We build the stator of a 12-tooth, 10-pole servo motor from sheets, 105 mm high in all. This part is the sheet that carries the coils. Sizes are from the axis.

- Rotor: 106.8 mm across, up to 3000 rpm, so the field alternates at up to 250 Hz.
- Coils: twelve, wound beforehand from stiff 3.3 mm wire. With its insulation each has a window 19.5 mm wide and lies between 55.5 and 76.4 mm out along its tooth. They must go on without rewinding. The first tooth is at -15°.
- A separate yoke ring closes the magnetic path outside. Behind each tooth it has a dovetail slot, 10 mm wide at 76.4 mm and 12 mm wide at 78.9 mm.
- Peak torque 87.53 N m, or about 135 N on each tooth of the stack.
- The gap to the rotor must be even all round.
- 1,260,000 sheets a year.

Finished coils can only come from outside, so the teeth are open outward and hang together at their tips. One sheet carries all twelve. A single punch cuts the 108 mm bore, and the 0.6 mm gap to the rotor does not depend on joints between teeth.

The bridges between the tips are 0.6 mm thick. Thicker ones would lead more magnet flux past the coils. The teeth are 19.5 mm wide and parallel, so a coil slides straight on until it meets the wider tip.

The dovetail is larger than its slot by 0.02 mm at its end and by 0.011 mm on each slanted flank, measured square to the face, which makes the yoke a press fit. Corners there and at the bridges have a 0.25 mm radius. At 250 Hz I use 0.5 mm M400-50A, 210 sheets to a stack, coated with bonding varnish. Over a million a year calls for a progressive die.

The part in build123d (millimetres):

```python
"""Tooth lamination. Twelve teeth that hang together at their tips, so that finished coils go on from outside."""

import math
from build123d import *

TEETH, FIRST_TOOTH = 12, -15
SHEET = 0.5
BORE_D = 108
TOOTH_W, TIP_X = 19.5, 55.5
BRIDGE_W, BRIDGE_T = 5, 0.6         # joins two tooth tips, and shuts the slot toward the rotor
DOVETAIL, DOVETAIL_GRIP = (10, 12, 2.5), 0.02       # neck, end, depth
FILM = 0.25
WIRE_PITCH = 3.4
LAYER_TURNS = (6, 4)
SLOT_END = TIP_X + LAYER_TURNS[0] * WIRE_PITCH + 2 * FILM


def polar(radius, degrees):
    return radius * math.cos(math.radians(degrees)), radius * math.sin(math.radians(degrees))


def turned(point, degrees):
    c, s = polar(1, degrees)
    return point[0] * c - point[1] * s, point[0] * s + point[1] * c


TOOTH_ANGLES = [FIRST_TOOTH + 360 / TEETH * k for k in range(TEETH)]
HALF_SLOT = 180 / TEETH


def dovetail(grip=0.0):
    """One side of the joint between a tooth and the yoke."""
    neck, end, depth = DOVETAIL
    return [(SLOT_END + grip, neck / 2 + grip), (SLOT_END + depth + grip, end / 2 + grip)]


def all_teeth(side):
    """A closed outline from the points on one side of a tooth, which run outward."""
    return [turned(p, angle) for angle in TOOTH_ANGLES for p in (*[(x, -y) for x, y in side], *reversed(side))]


c, s = polar(1, HALF_SLOT)
bridge, lip = turned((BORE_D / 2 + BRIDGE_T, -BRIDGE_W / 2), HALF_SLOT), (TIP_X, (TIP_X * s - BRIDGE_W / 2) / c)
with BuildPart() as lamination:
    with BuildSketch() as star:
        Polygon(*all_teeth([bridge, lip, (TIP_X, TOOTH_W / 2), (SLOT_END + DOVETAIL_GRIP, TOOTH_W / 2), *dovetail(DOVETAIL_GRIP)]), align=None)
        fillet([v for v in star.vertices() if any(abs(Vector(v).length - math.hypot(*p)) < 0.01 for p in (bridge, *dovetail(DOVETAIL_GRIP)))], SHEET / 2)
        Circle(BORE_D / 2, mode=Mode.SUBTRACT)
    extrude(amount=SHEET)

result = lamination.part
```
